Toothed belts on a cutter's gantry are tightened by pulling a sliding idler fork toward the end of its beam. This part is the fixed point that the tightening screw pulls against.

Datum: the end of the beam, on its flat top, at the belt's centre line.
- Two M4 threads in the beam, 8 mm from its end and 8 mm to each side of the line.
- The fork's rear face is 17 to 23 mm from the end. It has an M4 thread on the line, 6 mm above the beam, for a screw 25 mm long.
- Beside the line, the beam's edge is 15 mm away on one side and a guide rail 27.5 mm away on the other.
- A stalled drive can pull with 700 N.
- Yearly need: 600.

A plain block does this job, so I saw it from 12 mm square 6061-T6 bar, 30 mm long, and drill it. Nothing needs milling. The ends are flush with the beam's edge on one side and 12.5 mm short of the rail on the other.

All three holes are 4.5 mm, clear for M4. Two go straight down at 16 mm pitch for the fixing screws. The third runs level through the middle, 6 mm up, in line with the thread in the fork. It passes between the other two with 3.5 mm of metal on each side.

With its centre 8 mm from the beam's end, the block's inner face is at 14 mm, so the fork keeps 3 to 9 mm of room to be pulled back. A 700 N pull puts 80 MPa into the M4 tightening screw, and spread over the block's section it is slight. Tumbling takes off the saw burrs before anodising.

The part in CadQuery (millimetres):

```python
"""Idler anchor. The origin is the middle of its underside, on the belt's centre line 8 mm in from the beam's end; x points to the fork."""

import cadquery as cq

SIDES = (-1, 1)  # left and right
CLEARANCE = {3: 3.4, 4: 4.5, 5: 5.5, 6: 6.6, 10: 11}
FORK = (-38, 9, 30, 20)
FORK_LOW = 12
FORK_HOLES = 16


result = (
    cq.Workplane("XY")
    .box(FORK_LOW, FORK[2], FORK_LOW, centered=(True, True, False))
    .faces(">Z")
    .workplane(origin=(0, 0, 0))
    .pushPoints([(0, s * FORK_HOLES / 2) for s in SIDES])
    .hole(CLEARANCE[4])
    .faces("<X")
    .workplane(origin=(0, 0, FORK_LOW / 2))
    .hole(CLEARANCE[4])
)
```
